A robot's chest opens like a suitcase, and its plastic rear shell is too thin to hold screws. Design the frame that goes round the shell's mouth and carries the fittings.

The shell measures 280 x 385 mm outside at its mouth, with 22 mm corners, and each side tapers inward by 3 degrees toward the back. Datum is its centre on the split plane, x toward the catch side, y up. Each hinge and catch has a plate 12 mm wide, which ends at the split plane, and M3 screws 18 mm apart. Hinges are centred at y ±90 on the -x side, catches at y ±131 on the +x side. A handle takes single M3 screws at y ±52 on the +x side, and a cable bar two at x -112 and -58 underneath. The lid's frame closes against yours. The open lid puts 3 N m on the hinges; a tug on the handle is 80 N. One a year.

I bend a hoop from 12 x 5 mm flat bar in 6061-T6 and glue it round the shell. The 12 mm height matches the fittings' plates. The 5 mm thickness gives an M3 thread ten turns, so every hole is tapped straight through and needs no nuts inside the shell.

Inside it measures 280.5 x 385.5 mm, 0.25 mm clear all round at the split plane. The shell's taper widens that to 0.9 mm at the frame's rear edge, so the adhesive must be a gap-filling one. The corners are bent to 22.25 mm inside, about 4.5 times the thickness. That stretches the outer skin by 10%, which is tight for this temper, so I'd bend an offcut first.

The ends meet with a 0.5 mm gap on the hinge side, 160 mm above the middle. That is a straight stretch between the upper hinge and the corner, clear of every screw. The glued shell bridges the joint, so it needs no weld. Holes are drilled after bending, which keeps the hinges in line.

CAD program (CadQuery, mm):

```python
"""Back rim. The origin lies at half its height, 6 mm behind the split plane; z points toward the lid."""

import cadquery as cq

CHEST_W = 280
CHEST_H = 385
CHEST_R = 22
RIM_T, RIM_H, RIM_PLAY, SEAM_Y = 5, 12, 0.25, 160
RIM_X, RIM_Y = CHEST_W / 2 + RIM_PLAY + RIM_T, CHEST_H / 2 + RIM_PLAY + RIM_T
HINGE_Y, CATCH_Y, HANDLE_Y, TIE_BAR_X = 90, 131, 52, (-112, -58)
LEAF_SCREWS = 18
TAP = 3


def span(size, middle=0):
    return middle - size / 2, middle + size / 2


RIM_RADIUS, SEAM = CHEST_R + RIM_PLAY + RIM_T / 2, 0.5
HINGE_HOLES = [(y, 0) for at in span(2 * HINGE_Y) for y in span(LEAF_SCREWS, at)]
CATCH_HOLES = [(y, 0) for at in span(2 * CATCH_Y) for y in span(LEAF_SCREWS, at)]
HANDLE_HOLES = [(y, 0) for y in span(2 * HANDLE_Y)]
TIE_BAR_SOCKETS = [(x, 0) for x in TIE_BAR_X]


def rim():
    """A hoop of flat bar whose ends meet on the hinge side."""
    outside = (
        cq.Workplane("XY")
        .box(2 * RIM_X, 2 * RIM_Y, RIM_H)
        .edges("|Z")
        .fillet(RIM_RADIUS + RIM_T / 2)
    )
    inside = (
        cq.Workplane("XY")
        .box(2 * (RIM_X - RIM_T), 2 * (RIM_Y - RIM_T), 2 * RIM_H)
        .edges("|Z")
        .fillet(RIM_RADIUS - RIM_T / 2)
    )
    seam = cq.Workplane("XY", origin=(-RIM_X, SEAM_Y, 0)).box(4 * RIM_T, SEAM, 2 * RIM_H)
    return outside.cut(inside).cut(seam)


def make_back_rim():
    hinge_side = (
        cq.Workplane("YZ", origin=(-RIM_X, 0, 0))
        .pushPoints(HINGE_HOLES)
        .circle(TAP / 2)
        .extrude(1.5 * RIM_T)
    )
    catch_side = (
        cq.Workplane("YZ", origin=(RIM_X, 0, 0))
        .pushPoints(CATCH_HOLES + HANDLE_HOLES)
        .circle(TAP / 2)
        .extrude(-1.5 * RIM_T)
    )
    tie_bar_side = (
        cq.Workplane("XZ", origin=(0, -RIM_Y, 0))
        .pushPoints(TIE_BAR_SOCKETS)
        .circle(TAP / 2)
        .extrude(-1.5 * RIM_T)
    )
    return rim().cut(hinge_side).cut(catch_side).cut(tie_bar_side)


result = make_back_rim()
```
